A hand lever in a slide stainer frees the pumps at one end of its swing and primes them at the other. This part guides the lever's tail sideways, ends the swing both ways and carries the prime switch.

Datum: the wall behind is y 0; the tail's axis at rest is x 0, z 0. The tail is a 6 mm round rod ending at y 6. Its pivot is at y 100, z 14. The tail rises 16° and falls 4°.

The wall has 2.8 mm pilots for 3.5 screws at x ±10, z 11. A deck lies at z 36.

The switch is 27.8 wide, 15.9 high and 10.3 thick, with holes for 2.9 screws at (-11.1, 5.15) and (11.1, -5.15) from its middle. Its plunger is 9.1 toward +x and stands 2.7 above the case. The falling tail must press it, by 2.4 at most.

A 50 N push on the lever puts up to 40 N on the stops. Make 400 a year.

The rod rubs here at every use, so I mill the guide from acetal, which slides well on steel. It is a plate 42 x 62 x 12; the rod's end lies halfway through that thickness.

One upright slot does the guiding and the stopping. It is 6.3 wide, 0.3 more than the rod. Turning the rod's end about the pivot puts the slot's ends at z 29.3 and -9.5. Above the slot 3.7 mm of material remains, up to z 33. Under 40 N it bends at less than 5 MPa, even if only half the thickness carries.

The switch goes on the front face with its middle at x -9.1, z -17.7, which brings the plunger under the rod. At rest the rod clears it by 4 mm, and at the lower stop it presses it by about 1.8. So the slot takes the hand's force, not the switch.

Two 4 mm holes match the wall's pilots, and two 2.3 mm pilots take the switch screws.

The part in build123d (millimetres):

```python
"""Lever guide. Carries the prime switch; the ends of its slot stop the lever.

The part's x and y are the brief's, but its z is 120 more: the tail's axis at rest is at z 120.
In LEVER_X, LEVER_Y, LEVER_TAIL and PRIME_AT, x and y count from the stainer's origin, and are 170 and 103 more than the brief's.
"""

from build123d import *

CUT = Mode.SUBTRACT
PILOT = {2.9: 2.3, 3.5: 2.8, 4.2: 3.3}  # for tapping screws
CLEAR = {2.9: 3.4, 3: 3.4, 3.5: 4, 4: 4.5, 4.2: 4.8}
LEVER_X, LEVER_D, LEVER_Y, LEVER_Z = 170, 6, 203, 134
LEVER_TAIL = (109, 120)
LEVER_RANGE = (-16, 4)
GUIDE_T = 12
LEVER_SCREWS = 10
GUIDE_SCREW_Z = 131
SWITCH_HOLES = [(-11.1, 5.15), (11.1, -5.15)]
PLUNGER = (9.1, 2.7)
PRIME_AT = (LEVER_X - PLUNGER[0], LEVER_TAIL[1] - 17.7)


def span(u0, u1, v0, v1, radius=0, mode=Mode.ADD):
    """A rectangle between bounds, in the open sketch."""
    w, h = u1 - u0, v1 - v0
    with Locations(((u0 + u1) / 2, (v0 + v1) / 2)):
        if not radius:
            Rectangle(w, h, mode=mode)
        elif 2 * radius > min(w, h) - 0.01:
            SlotOverall(max(w, h), min(w, h), rotation=90 * (h > w), mode=mode)
        else:
            RectangleRounded(w, h, radius, mode=mode)


def circles(points, d):
    with Locations(*points):
        Circle(d / 2, mode=CUT)


def swung(point, about, angle):
    return Vector(about) + (Vector(point) - Vector(about)).rotate(Axis.Z, angle)


y, z = LEVER_TAIL
top = swung((y, z + LEVER_D / 2), (LEVER_Y, LEVER_Z), LEVER_RANGE[0]).Y
low = swung((y, z - LEVER_D / 2), (LEVER_Y, LEVER_Z), LEVER_RANGE[1]).Y
with BuildPart() as guide:
    with BuildSketch(Plane.XZ):
        span(-26, 16, PRIME_AT[1] - 11.3, 153, 2)
        with Locations((0, (top + low) / 2)):
            SlotOverall(top - low, LEVER_D + 0.3, rotation=90, mode=CUT)
        circles([(u, GUIDE_SCREW_Z) for u in (-LEVER_SCREWS, LEVER_SCREWS)], CLEAR[3.5])
        circles([(PRIME_AT[0] - LEVER_X + u, PRIME_AT[1] + v) for u, v in SWITCH_HOLES], PILOT[2.9])
    extrude(amount=-GUIDE_T)

result = guide.part
```
